Round red caps decorate the hips of a toy robot for children from three years up. A loose cap would be a choking hazard, so staying on is its main job.

Datum: the seat's face on the cap's axis.
- The leg consists of two shells, and their joint plane runs through the cap's axis. They are closed after the cap is laid in.
- Seat: about 13 mm across, nearly flat, falling off by 0.15 mm at its edge.
- Closed, the shells leave a hole 4.2 mm across through 1.9 mm of wall. Behind it is a space 7.6 mm across that ends 4 mm below the seat's face.
- A child pulls with up to 67 N, or pries with a fingernail.
- The outside must be smooth and rounded.
- 400,000 a year, two for each toy.

Since the shells close round the cap, they can hold it without cement or screw. I give it a stud like a mushroom: a 4 mm neck through the hole and a 7 mm head behind it. It can't come out unless the leg is opened.

At 67 N the neck sees 67/12.6 = 5 MPa, and the head shears at its root with 67/(π × 4 × 1.3) = 4 MPa. ABS carries both easily and gives the red colour without paint.

The disc is 13 mm across, as wide as the seat, and domed to a height of 2.65 mm. Under its rim is a gap of 0.4 mm, which the lower edge's radius widens to 0.6 mm at the mouth, so a fingernail can get under it and bend the neck. If the nail lifts the rim with 20 N, which is my estimate, the neck sees 20 × 6.5/6.3 + 20/12.6 = 22 MPa, about half of what ABS bears before it yields. The neck is about 0.15 mm longer than the wall is thick, which lets the shells close fully.

The outside must be rounded, and without radii both edges of the disc's rim would be sharp corners, of 116° above and 93° below. So the upper one has a radius of 0.5 mm and the lower one 0.2 mm. Of the rim's height of 0.9 mm they leave 0.4 mm straight.

The head is wider than the neck and would lock in a mould that opens along the axis. I part the mould through the axis instead, and the whole piece comes free without a slide.

The part in CadQuery (millimetres):

```python
"""Hip cap."""

import math

import cadquery as cq

STUD = 4
STUD_HEAD = 7
STUD_LONG = 2.0
HIP_CAP_D = 13
RIM_TOP, RIM_LOW = 0.5, 0.2  # radii of the rim's upper and lower edge
d = HIP_CAP_D

# the rim's upper rounding touches the outer wall and the dome from inside
dome = cq.Edge.makeThreePointArc(
    cq.Vector(d / 2, 1.15), cq.Vector(d / 4, 2.3), cq.Vector(1, 2.65)
)
centre = dome.arcCenter()
rim_x = d / 2 - RIM_TOP
rim_z = centre.y + math.sqrt((dome.radius() - RIM_TOP) ** 2 - (rim_x - centre.x) ** 2)
angle = math.atan2(rim_z - centre.y, rim_x - centre.x)
rim_mid = (rim_x + RIM_TOP * math.cos(angle / 2), rim_z + RIM_TOP * math.sin(angle / 2))
rim_end = (rim_x + RIM_TOP * math.cos(angle), rim_z + RIM_TOP * math.sin(angle))

profile = (
    cq.Sketch()
    .segment((0, -STUD_LONG - 1.4), (1, -STUD_LONG - 1.4))
    .segment((STUD_HEAD / 2, -STUD_LONG - 1.3))
    .segment((STUD_HEAD / 2, -STUD_LONG - 0.1))
    .segment((STUD / 2, -STUD_LONG))
    .segment((STUD / 2, 0.05))
    .segment((d / 2, 0.25))
    .segment((d / 2, rim_z))
    .arc((d / 2, rim_z), rim_mid, rim_end)
    .arc(rim_end, (d / 4, 2.3), (1, 2.65))
    .segment((1, 2.65), (0, 2.65))
    .close()
    .assemble()
    .vertices(cq.NearestToPointSelector((d / 2, 0.25, 0)))
    .fillet(RIM_LOW)
    .reset()
)

result = cq.Workplane("XZ").placeSketch(profile).revolve(360, (0, 0, 0), (0, 1, 0))
```
